Plugging in a supply cable, or leaning on its connector, loads a 1.5 mm steel cover with up to 200 N downwards beside a 22.5 x 16 mm opening. This part stiffens the cover from below and gives the connector's screws their hold. From the opening's centre, the connector's insert reaches 10.75 mm left and right and 7.5 mm to front and rear, and passes right through. Four M3 screws lie on 31 x 42 mm, centred 4 mm to the rear. The cover rests on ledges whose edges lie 23 mm to the front and 201 mm to the rear. A switch body begins 37 mm to the left, and a ledge 47 mm to the right. It works in indoor air, and 400 a year are needed.

The weakest place is the metal left beside the opening. The moment there is 200 x 23 x 201 / 224 = 4,100 N·mm. If only the nearest 37.5 mm of the cover's width carried it, the 1.5 mm sheet would see about 290 MPa, more than mild steel bears without bending. A 3 mm plate of the same width sees about 73 MPa at that section.

So the doubler is 3 mm DC01, laser cut and spot welded flat under the cover. It measures 60 x 52 mm and is centred on the screws, which puts its front edge 1 mm short of the ledge. Its window matches the cover's, 22.5 x 16 mm. Four 4.2 mm holes take M3 clinch nuts, so the connector can be screwed on from above.

The model, in CadQuery:

```python
"""Inlet doubler."""

import cadquery as cq

DOUBLER_T = 3
CLINCH = {3: (4.2, 6.3, 1.5), 4: (5.4, 7.9, 2)}  # hole, body, height
INSERT_W = 21.5
INSERT_L = 15
INSERT_R = 1.5
INLET_GRID, FOOT_Y = (31, 42, 2, 2), 4
INLET_WINDOW, INLET_DOUBLER = (INSERT_W + 1, INSERT_L + 1, INSERT_R), (60, 52, 3)

# Takes the plugging force round the cover's opening
plate = (
    cq.Workplane("XY", origin=(0, FOOT_Y, 0))
    .rect(*INLET_DOUBLER[:2])
    .extrude(DOUBLER_T)
    .edges("|Z")
    .fillet(INLET_DOUBLER[2])
)
holes = (
    cq.Workplane("XY", origin=(0, FOOT_Y, 0))
    .rarray(*INLET_GRID)
    .circle(CLINCH[3][0] / 2)
    .extrude(DOUBLER_T)
)
window = (
    cq.Workplane("XY")
    .rect(*INLET_WINDOW[:2])
    .extrude(DOUBLER_T)
    .edges("|Z")
    .fillet(INLET_WINDOW[2])
)

result = plate.cut(holes).cut(window)
```
